- Keeps rain and sun off the electronics on a cargo drone's deck. The tallest unit stands 50 mm high near the centre.
- Datum: deck centre, top face z = 0, tail at +x.
- Six hub walls, at 0, 45, 135, 180, 225 and 315°: 496 mm across flats at z = -71, leaning 3° inward, each with M4 threads 52 mm to either side at z = -39.
- At 90 and 270°, battery sockets need the space below z = -5.
- M3 deck screws at y = ±203, on 5 mm spacers. A foam ring, 314 to 330 mm across and 7 mm high when free, dams the deck against rain; it is to be pressed to 5 mm where the cover comes down on it.
- Eight arms, at 22.5° and every 45°, fold up from hinges 215 mm out. They stand 8° off upright and are up to 68 mm across. Their hinge cheeks, 67 mm wide, pass the rim.
- A 6 mm mast rises at x = 199 from a foot 14 mm across and 37 mm high; its set screw, at z = 17, is turned from the tail. The 3 mm lead of the satellite receiver on top comes in through the roof at x = 215, in a grommet for a 10 mm hole.
- 60 a year.

At 60 a year a large thin cover suits vacuum forming over one tool. I choose ASA, which stands up to sunlight, with a 2 mm shell. The skirt's draft is 3°, the same as the walls, so it lies flat on them and also leaves the tool.

The ridge reaches z = 92, well above the tallest unit. At the sides the roof drops to shelves whose underside is at z = 5; they rest on the spacers and press the foam below them.

Above each arm runs a trough, 72 mm wide at its mouth, with sides leaning 12°, so the raised arm stands clear. Notches 69 mm wide pass the hinge cheeks. They begin 184 mm from the centre, outside the foam ring, so the water they let in runs onto the deck outside it. Only half the ring is pressed, by the side shelves and by the floors of all troughs but the two at the tail. Elsewhere the roof stands higher and the foam is a free dam, 7 mm high: it stops water that runs on the deck, but spray may cross it, so the first cover is to be hosed on its hub before it flies.

The skirt is cut away over both sockets. The twelve M4 screws have 5.5 mm holes, because the plastic grows more than the aluminium in the sun. The two M3 screws have slots, 3.4 mm wide and 4.5 mm long in y, which leave 0.75 mm each way: the shelf, 203 mm out, grows some 0.6 mm more than the deck when 40 K warmer, and round 3.4 mm holes would leave only 0.2 mm. Mast, lead and key have holes of their own.

CAD program (FreeCAD, mm):

```python
"""Canopy. Here z = 0 lies 711 mm below the deck's top face, which is z = 0 in the brief; x and y are the same."""

import math
import FreeCAD as App
import Part
from FreeCAD import Vector

ARMS = 8
ARM_ANGLES = [(k + 0.5) * 360 / ARMS for k in range(ARMS)]
ARM_Z = 672
CLEAR = {3: 3.4, 4: 4.5, 5: 5.5, 6: 6.6, 8: 9, 12: 13}
CLEVIS_BOTTOM, CLEVIS_TOP = -32, 36
PLATE_T = 3
LOWER_Z, UPPER_Z = ARM_Z + CLEVIS_BOTTOM - PLATE_T, ARM_Z + CLEVIS_TOP
FLOOR_Z, DECK_Z = LOWER_Z + PLATE_T, UPPER_Z + PLATE_T
NOTCH_R = 184
NOTCH_CORNER = 10.5
WALL_NUT_Y = 52
WALL_NUT_UP = 32
MAST_X = 199
MAST_GRUB_UP = 17
SKIRT_Z, SKIRT_FLAT, DRAFT, SHELL = 643, 250, 3, 2
SHELF_Z, SHELF_RIM_Z, SHELF_SCREW_Y = 718, 706, 203
SHOULDER_Z, SHOULDER_RISE = 733, 4
RIDGE, RIDGE_INSET, CANOPY_EDGE = (88, 46, 803), (0, 0.3, 1.05), 7
FRONT_SLOPE = [(88, -46, 803), (-76, 114, 752)]
REAR_SLOPE = [(88, -46, 803), (245, 67, 735)]
REAR_FACET = [(245, 67, 735), (126, 221, 724)]
FLANK = [(-76, 114, 752), (20, 150, 718)]
HAUNCH = [(40, 100, 758), (126, 221, 722)]
TROUGH_ENDS = (165, 112, 112, 105)  # how far in each arm's trough runs, from the tail to the nose
TROUGH_MOUTH, TROUGH_TAPER, TROUGH_DRAFT = (255, 36), 4, 12
CANOPY_NOTCH = [(NOTCH_R, 29.5), (243, 34.4), (290, 34.4)]
SKIRT_SLOT, SKIRT_SLOT_HIGH, SLOTTED_FACES = 12, 53, (135, 225)
SCREWED_FACES, OPEN_FACES = (0, 45, 135, 180, 225, 315), (90, 270)
MAST_HOLE, LEAD_HOLE_X, LEAD_HOLE_D = 7, 215, 10
CANOPY_SCREW_HOLE, KEY_HOLE_D = 5.5, 5  # the key for the mast's set screw goes in at the tail
SHELF_SLOT = (4.5, CLEAR[3])  # long in y, where the warm shelf grows more than the deck
Y, Z = Vector(0, 1, 0), Vector(0, 0, 1)


def polar(radius, angle, across=0.0):
    c, s = math.cos(math.radians(angle)), math.sin(math.radians(angle))
    return radius * c - across * s, radius * s + across * c


def at(x, y, z, axis=Z, angle=0):
    return App.Placement(Vector(x, y, z), App.Rotation(axis, angle))


WALL_R = SKIRT_FLAT - SHELL / math.cos(math.radians(DRAFT)) + (SKIRT_Z - FLOOR_Z) * math.tan(math.radians(DRAFT))
SHELF_SCREWS = [polar(SHELF_SCREW_Y, angle) for angle in OPEN_FACES]


def on_wall(y, up):
    """A place on a side wall's outer face, z pointing out; the wall leans as the canopy's skirt does."""
    return at(0, 0, 0, Y, -DRAFT) * at(0, y, up, Y, 90)


def facets(points, inset):
    """The plane through the ridge's end and two more points, facing up, and its mirror image; the inner ones meet in one point too."""
    a, b, c = Vector(*RIDGE), Vector(*points[0]), Vector(*points[1])
    normal = (b - a).cross(c - a).normalize()
    normal = normal * math.copysign(1, normal.z)
    a = a - Vector(*RIDGE_INSET) * inset
    return [(Vector(a.x, side * a.y, a.z), Vector(normal.x, side * normal.y, normal.z)) for side in ((1, -1) if abs(normal.y) > 1e-6 else (1,))]


def roof(inset, planes, sides=()):
    """The drafted octagon, cut down to the roof planes and kept between the upright sides."""
    flat = SKIRT_FLAT - inset / math.cos(math.radians(DRAFT))
    skirt = [(Vector(*polar(flat, k * 360 / ARMS), SKIRT_Z), Vector(*polar(1, k * 360 / ARMS), math.tan(math.radians(DRAFT)))) for k in range(ARMS)]
    upright = [(Vector(0, 0, 0), Vector(*polar(1, angle), 0)) for angle in sides]
    block = Part.makeBox(600, 600, 200, Vector(-300, -300, SKIRT_Z - 10))
    for point, normal in skirt + planes + upright:
        above = Part.makeBox(3000, 3000, 1500, Vector(-1500, -1500, 0))
        block = block.cut(above.transformed(App.Placement(point, App.Rotation(Z, normal)).toMatrix()))
    return block


def trough(end, inset):
    """The hollow above an arm, in which it stands when folded."""
    mouth_r, mouth_half = TROUGH_MOUTH
    lean = math.sin(math.radians(TROUGH_TAPER))
    radius = (mouth_half * math.cos(math.radians(TROUGH_TAPER)) - (mouth_r - end) * lean) / (1 - lean)
    wires = []
    for rise in (-inset, 100):
        r = radius + rise * math.tan(math.radians(TROUGH_DRAFT)) + inset / math.cos(math.radians(TROUGH_DRAFT))
        x, y = polar(r, 90 + TROUGH_TAPER)
        x += end + radius
        z = SHELF_Z + rise
        far_y = y + (300 - x) * math.tan(math.radians(TROUGH_TAPER))
        arc = Part.Arc(Vector(x, y, z), Vector(end + radius - r, 0, z), Vector(x, -y, z)).toShape()
        sides = Part.makePolygon([Vector(x, -y, z), Vector(300, -far_y, z), Vector(300, far_y, z), Vector(x, y, z)])
        wires.append(Part.Wire([arc] + sides.Edges))
    return Part.makeLoft(wires, True, True)


def ridges(body):
    """The outward edges above the body's foot."""
    faces, found = [(face, face.Edges) for face in body.Faces], []
    for edge in body.Edges:
        middle = edge.discretize(3)[1]
        if middle.z <= SKIRT_Z:
            continue
        a, b = [face.normalAt(*face.Surface.parameter(middle)) for face, edges in faces if any(edge.isSame(e) for e in edges)]
        if math.degrees(a.getAngle(b)) > 1 and not body.isInside(middle + (a - b).normalize() * 0.05, 1e-6, True):
            found.append(edge)
    return found


def canopy_body(inset):
    """All that lies under the canopy's outer face (inset 0) or under its inner face."""
    shoulder_r = SKIRT_FLAT - (SHOULDER_Z - SKIRT_Z) * math.tan(math.radians(DRAFT))
    shoulders = []
    for a in (135, 180, 225):
        normal = Vector(*polar(math.tan(math.radians(SHOULDER_RISE)), a), 1).normalize()
        shoulders.append((Vector(*polar(shoulder_r, a), SHOULDER_Z) - normal * inset, normal))
    slopes = facets(FRONT_SLOPE, inset) + facets(REAR_SLOPE, inset) + facets(REAR_FACET, inset)
    body = roof(inset, [(Vector(0, 0, SHELF_Z - inset), Z)])
    for part in (
        roof(inset, shoulders, (ARM_ANGLES[2] - 90, 90 - ARM_ANGLES[2])),
        roof(inset, slopes + facets(FLANK, inset)),
        roof(inset, slopes + facets(HAUNCH, inset), (ARM_ANGLES[1] + 90, -90 - ARM_ANGLES[1])),
    ):
        body = body.fuse(part).removeSplitter()
    for angle, end in zip(ARM_ANGLES, TROUGH_ENDS + TROUGH_ENDS[::-1]):
        body = body.cut(trough(end, inset).rotated(Vector(0, 0, 0), Z, angle)).removeSplitter()
    body = body.Solids[0]
    return body.makeFillet(CANOPY_EDGE - inset, ridges(body))


def canopy_notch():
    points = [(x, -y) for x, y in CANOPY_NOTCH] + CANOPY_NOTCH[::-1]
    outline = Part.makePolygon([Vector(x, y, SKIRT_Z) for x, y in points + points[:1]])
    notch = Part.Face(outline).extrude(Vector(0, 0, SHELF_Z + 3 - SKIRT_Z))
    corners = [e for e in notch.Edges if e.BoundBox.ZLength > 1 and abs(e.CenterOfMass.x - NOTCH_R) < 0.01]
    return notch.makeFillet(NOTCH_CORNER, corners)


def slot(length, width, height):
    """A round-ended slot, long in x, standing on z = 0."""
    r = width / 2
    x = length / 2 - r
    outline = Part.Wire([
        Part.LineSegment(Vector(-x, -r, 0), Vector(x, -r, 0)).toShape(),
        Part.Arc(Vector(x, -r, 0), Vector(x + r, 0, 0), Vector(x, r, 0)).toShape(),
        Part.LineSegment(Vector(x, r, 0), Vector(-x, r, 0)).toShape(),
        Part.Arc(Vector(-x, r, 0), Vector(-x - r, 0, 0), Vector(-x, -r, 0)).toShape(),
    ])
    return Part.Face(outline).extrude(Vector(0, 0, height))


def hole(place, d, length):
    """A round hole, half its length to each side of its place."""
    return Part.makeCylinder(d / 2, length, Vector(0, 0, -length / 2)).transformed(place.toMatrix())


def wall_place(angle):
    return at(0, 0, 0, Z, angle) * at(WALL_R, 0, FLOOR_Z)


CANOPY_SCREWS = [wall_place(angle) * on_wall(y, WALL_NUT_UP) for angle in SCREWED_FACES for y in (-WALL_NUT_Y, WALL_NUT_Y)]
REAR_FALL = (RIDGE[2] - REAR_SLOPE[1][2]) / (REAR_SLOPE[1][0] - RIDGE[0])
LEAD_HOLE = at(LEAD_HOLE_X, 0, RIDGE[2] - REAR_FALL * (LEAD_HOLE_X - RIDGE[0]), Y, math.degrees(math.atan(REAR_FALL)))
KEY_HOLE = at(SKIRT_FLAT, 0, DECK_Z + MAST_GRUB_UP, Y, 90)

canopy = canopy_body(0).cut(canopy_body(SHELL))
canopy = canopy.cut(Part.makeBox(600, 600, 50, Vector(-300, -300, SKIRT_Z - 50)))

notch = canopy_notch()
cuts = [notch.rotated(Vector(0, 0, 0), Z, angle) for angle in ARM_ANGLES]
# the skirt is cut away over the battery inlets
for angle in OPEN_FACES:
    x, y = polar(SKIRT_FLAT, angle)
    cuts.append(Part.makeBox(160, 20, 100, Vector(x - 80, y - 10, SHELF_RIM_Z - 100)))
for angle in SLOTTED_FACES:
    place = at(0, 0, 0, Z, angle) * at(SKIRT_FLAT, 0, SKIRT_Z, Y, 90 + DRAFT) * at(0, 0, -12)
    cuts.append(slot(2 * SKIRT_SLOT_HIGH, SKIRT_SLOT, 24).transformed(place.toMatrix()))
for place in CANOPY_SCREWS:
    cuts.append(hole(place, CANOPY_SCREW_HOLE, 10))
for place, d in ((LEAD_HOLE, LEAD_HOLE_D), (KEY_HOLE, KEY_HOLE_D)):
    cuts.append(hole(place, d, 20))
for x, y in SHELF_SCREWS:
    cuts.append(slot(*SHELF_SLOT, 100).transformed(at(x, y, DECK_Z, Z, 90).toMatrix()))
cuts.append(Part.makeCylinder(MAST_HOLE / 2, 100, Vector(MAST_X, 0, DECK_Z)))

for tool in cuts:
    canopy = canopy.cut(tool)

result = canopy
Part.show(result)
```
